A servo's output gear turns the horn and a position sensor, 95 degrees each way. In mm, with heights from its underside, it is driven at stall with 189 N by an 11-tooth pinion of module 0.5, shifted +0.45, 10.0 away and from height 1.8 up, under a 13.2 wheel on the same axis from 5.6; two 6 x 10 x 2.5 bearings carry it, one from height 0 with its bore on a fixed post, one from 7.9 in a cover. The horn needs the 25-tooth 5.9 spline, 4.1 long and ending at 15.9, with an M3 screw, and adds 69 N sideways; a sensor key, 4.6 round with one flat and 2.3 long, sits from 3.8, stop blocks hang down to 5.5 from radius 4.95 outward, under a housing at 7.9, and the room's radius is 7.7 up to height 5.5 and 7.3 above it; 50,000 a year, greased.

Teeth, spline, a stop and two internal seats in one small body would take many cuts from bar. Metal injection moulding forms them together. The thread is then tapped, the gear part case hardened, the bearing seats ground, and the whole nickel plated.

The centre distance gives 29 teeth, 15.0 mm over the tips. The lower bearing sits inside the gear, its outer ring in a 10 mm recess, which saves height and leaves 1.4 mm of rim under the tooth roots. The toothed part is therefore 5.0 mm high, though only the upper 3.2 mm mesh.

A lug 2.8 mm wide reaches 7.1 mm from the axis and rises to 7.1 mm, so it meets the stop blocks over 1.6 mm of height. It fills two tooth gaps that never come round to the pinion.

A collar ends 0.2 mm under the upper bearing as end play. The threaded spline is the thinnest section in torsion: 1,370 / 26 = 53 MPa.

The part in CadQuery (millimetres):

```python
"""Output gear. stock is left on both bearing seats and on the underside for grinding; thread is the size of the horn screw's hole."""

from math import acos, cos, hypot, pi, radians, sin, tan
import cadquery as cq

LENGTH = 40.0
DRAFT = 0.5
LEAD_IN = 0.3
RUNNING_GAP = 0.2
RING_PRESS = 0.01

PRESSURE_ANGLE = 20
OUTPUT_MODULE, OUTPUT_TEETH, OUTPUT_SHIFT, OUTPUT_TIP = 0.5, 29, -0.45, 15.0
OUTPUT_THINNED = 0.025  # its share of the backlash
OUTPUT_FACE = 5.0  # the upper 3.2 mesh; the rest holds the lower bearing
OUTPUT_Z = 16.8
SPLINE_TEETH, SPLINE_D, SPLINE_ROOT, SPLINE_TOP, SPLINE_L = 25, 5.9, 5.3, 32.7, 4.1  # 25T servo spline
SPLINE_BREAK, SPLINE_RUN_OUT = 0.5, 0.5
HORN_THREAD, HORN_CORE, HORN_DEPTH, HORN_SINK = 3.0, 2.5, 6.0, 3.4  # M3 for the horn screw
BEARING, UPPER_BEARING_Z, LOWER_BEARING_Z = (6.0, 10.0, 2.5), 24.7, OUTPUT_Z  # MR106, 7.9 apart
COLLAR_D = 6.4
END_PLAY = 0.2
RING_RELIEF = 0.2
RING_SHOULDER = 0.45
OUTPUT_WEB = 1.2
LUG_W, LUG_REACH, LUG_H = 2.8, 7.1, 2.1
KEY_D = 4.6
KEY_FLAT = 1.7
KEY_L = 2.3
BEARING_RECESS = LOWER_BEARING_Z + BEARING[2] - OUTPUT_Z
KEY_SEAT = OUTPUT_FACE - OUTPUT_WEB
COLLAR_TOP = UPPER_BEARING_Z - END_PLAY - OUTPUT_Z


def polar(r, angle):
    return r * cos(angle), r * sin(angle)


def lean(height, angle=DRAFT):
    return height * tan(radians(angle))


def inset(points, distance):
    """A counterclockwise polygon with its sides moved in and its corners kept sharp."""
    normals = []
    for (x0, y0), (x1, y1) in zip(points, points[1:] + points[:1]):
        length = hypot(x1 - x0, y1 - y0)
        normals.append(((y0 - y1) / length, (x1 - x0) / length))
    moved = []
    for k, (x, y) in enumerate(points):
        (ax, ay), (bx, by) = normals[k - 1], normals[k]
        scale = distance / (1 + ax * bx + ay * by)
        moved.append((x + scale * (ax + bx), y + scale * (ay + by)))
    return moved


def prism(points, start, end):
    """The polygon from height start to height end, its sides drawn in on the way."""
    low = [(x, y, start) for x, y in points]
    high = [(x, y, end) for x, y in inset(points, lean(end - start))]
    outlines = [low, high] + [[low[k - 1], low[k], high[k], high[k - 1]] for k in range(len(points))]
    faces = [cq.Face.makeFromWires(cq.Wire.makePolygon(outline, close=True)) for outline in outlines]
    return cq.Workplane(obj=cq.Solid.makeSolid(cq.Shell.makeShell(faces)))


def turned(profile):
    """The solid of a (radius, height) outline about the Z axis."""
    return cq.Workplane("XZ").polyline(profile).close().revolve(360, (0, 0, 0), (0, 1, 0))


def socket(d, mouth, floor, lead=LEAD_IN):
    """A plain hole with a lead-in at its mouth."""
    way = 1 if floor > mouth else -1
    return turned([(0, mouth), (d / 2 + lead, mouth), (d / 2, mouth + way * lead), (d / 2, floor), (0, floor)])


def teeth():
    """An involute outline with a tooth on +X and rounded roots."""
    m, z, alpha = OUTPUT_MODULE, OUTPUT_TEETH, radians(PRESSURE_ANGLE)
    base, tip = m * z / 2 * cos(alpha), OUTPUT_TIP / 2
    root = m * (z / 2 - 1.25 + OUTPUT_SHIFT)
    foot = root + 0.2 * m

    def half(r):
        at = acos(min(base / r, 1))
        return (pi / 2 + 2 * OUTPUT_SHIFT * tan(alpha) - OUTPUT_THINNED / m) / z + tan(alpha) - alpha - tan(at) + at

    radii = [base + (tip - base) * (k / 4) ** 1.5 for k in range(5)]
    plan = cq.Workplane("XY").moveTo(*polar(foot, -half(base)))
    for middle in (2 * pi * k / z for k in range(z)):
        rising = [polar(r, middle - half(r)) for r in radii]
        falling = [polar(r, middle + half(r)) for r in reversed(radii)]
        plan = (
            plan.lineTo(*rising[0])
            .spline(rising[1:], includeCurrent=True)
            .threePointArc(polar(tip, middle), falling[0])
            .spline(falling[1:], includeCurrent=True)
            .lineTo(*polar(foot, middle + half(base)))
            .threePointArc(polar(root, middle + pi / z), polar(foot, middle + 2 * pi / z - half(base)))
        )
    return plan.close()


def flatted(d, flat):
    """A round with one flat, on +Y."""
    return cq.Sketch().circle(d / 2).push([(0, flat + d / 2)]).rect(d, d, mode="s")


def spline():
    pitch = 2 * pi / SPLINE_TEETH
    corners = ((SPLINE_D, -0.14), (SPLINE_D, 0.14), (SPLINE_ROOT, 0.42), (SPLINE_ROOT, 0.58))
    return [polar(d / 2, pitch * (k + part)) for k in range(SPLINE_TEETH) for d, part in corners]


def lug(start, height, angle=0):
    plane = cq.Workplane("XY", origin=(0, 0, start))
    bar = plane.center(LENGTH / 2, 0).rect(LENGTH, LUG_W).extrude(height, taper=angle)
    reach = cq.Workplane("XY", origin=(0, 0, start)).circle(LUG_REACH).extrude(height, taper=angle)
    return bar.intersect(reach)


stock = 0.0
thread = HORN_THREAD

journal, recess, top = BEARING[0] / 2 + stock, BEARING[1], SPLINE_TOP - OUTPUT_Z
journal_top, foot, tip, root = COLLAR_TOP + END_PLAY + BEARING[2] + RING_RELIEF, top - SPLINE_L, SPLINE_D / 2, SPLINE_ROOT / 2

gear = prism(spline(), foot, top).intersect(
    turned([(0, foot), (tip + 0.1, foot), (tip + 0.1, top - SPLINE_BREAK - 0.1), (tip - SPLINE_BREAK, top), (0, top)])
)
gear = gear.union(
    turned([(0, 0), (COLLAR_D / 2 + lean(COLLAR_TOP), 0), (COLLAR_D / 2, COLLAR_TOP), (journal + stock / 4, COLLAR_TOP), (journal, journal_top),
            (tip + lean(foot - journal_top), journal_top + LEAD_IN), (tip, foot - 0.05), (root - 0.1, foot + SPLINE_RUN_OUT), (0, foot + SPLINE_RUN_OUT)])
)
gear = gear.union(teeth().extrude(OUTPUT_FACE))

# the stop lug runs out from the collar, and fills two tooth gaps that never mesh
gear = gear.union(lug(0, OUTPUT_FACE)).union(lug(OUTPUT_FACE, LUG_H, DRAFT))
if stock:
    underside = gear.faces("<Z").val()
    gear = gear.union(cq.Workplane(obj=cq.Solid.extrudeLinear(underside, cq.Vector(0, 0, -stock))))

# seat of the lower bearing, and the key's pocket
gear = (
    gear.cut(socket(recess - RING_PRESS - 2 * stock, -stock, BEARING_RECESS, lead=RUNNING_GAP + 2 * stock))
    .cut(cq.Workplane("XY").circle(recess / 2 - RING_SHOULDER).extrude(KEY_SEAT))
    .cut(cq.Workplane("XY").placeSketch(flatted(KEY_D, KEY_FLAT)).extrude(KEY_SEAT + KEY_L + 0.1))
    .cut(cq.Workplane("XY").circle(min(thread, HORN_CORE) / 2).extrude(top))
    .cut(socket(thread, top, top - HORN_DEPTH, lead=(HORN_SINK - thread) / 2))
)

result = gear
```
